When a waste bag is full, its gathered polyethylene neck is pressed against a heated element that must melt through it and leave a weld on both sides. Design that element. It lies straight on a strip 0.8 mm thick and 41 mm long, which is glued to a ceramic plate 2 mm thick. Its ends pass back through two 1.8 mm holes in the plate, 43.6 mm apart, into crimp sleeves that start at the plate's rear face and are 8 mm long. The supply gives up to 2.8 V and 2.4 A. The neck needs about 4 W for 40 s, at no more than 220 C, and the controller judges the temperature from the element's own resistance. We build 60,000 sealers a year with one element each.

Supply and heat set the resistance, and so the diameter. I use 304 stainless wire of 0.2 mm. Between the crimps about 49 mm is live, and 0.72 x 0.049 / 0.0314 gives 1.1 ohm. Four watts then take about 1.9 A. Wire of 0.3 mm would have only 0.5 ohm and would need 2.8 A, more than the supply has.

The shape is a plain U made with two bends on a wire former. The straight is 44 mm between the legs, which puts each leg inside its hole with room for the wire to grow as it heats. The bends have a radius of 1 mm. The legs are 9.8 mm long. Strip and plate use up 2.9 mm of that, so 6.9 mm lies in each crimp.

The model, in CadQuery:

```python
"""Hot wire."""

import math

import cadquery as cq

WIRE_SPAN = 44
WIRE_D = 0.2
WIRE_LEG = 9.8
BEND_R = 1


def wire_path():
    """The middle line of the hot wire: its straight lies along Y through the origin, its legs point to +X."""
    y = WIRE_SPAN / 2
    mid = BEND_R * (1 - math.sqrt(0.5))
    return (
        cq.Workplane("XY")
        .moveTo(WIRE_LEG, -y)
        .lineTo(BEND_R, -y)
        .threePointArc((mid, -y + mid), (0, -y + BEND_R))
        .lineTo(0, y - BEND_R)
        .threePointArc((mid, y - mid), (BEND_R, y))
        .lineTo(WIRE_LEG, y)
    )


result = (
    cq.Workplane("YZ", origin=(WIRE_LEG, -WIRE_SPAN / 2, 0))
    .circle(WIRE_D / 2)
    .sweep(wire_path())
)
```
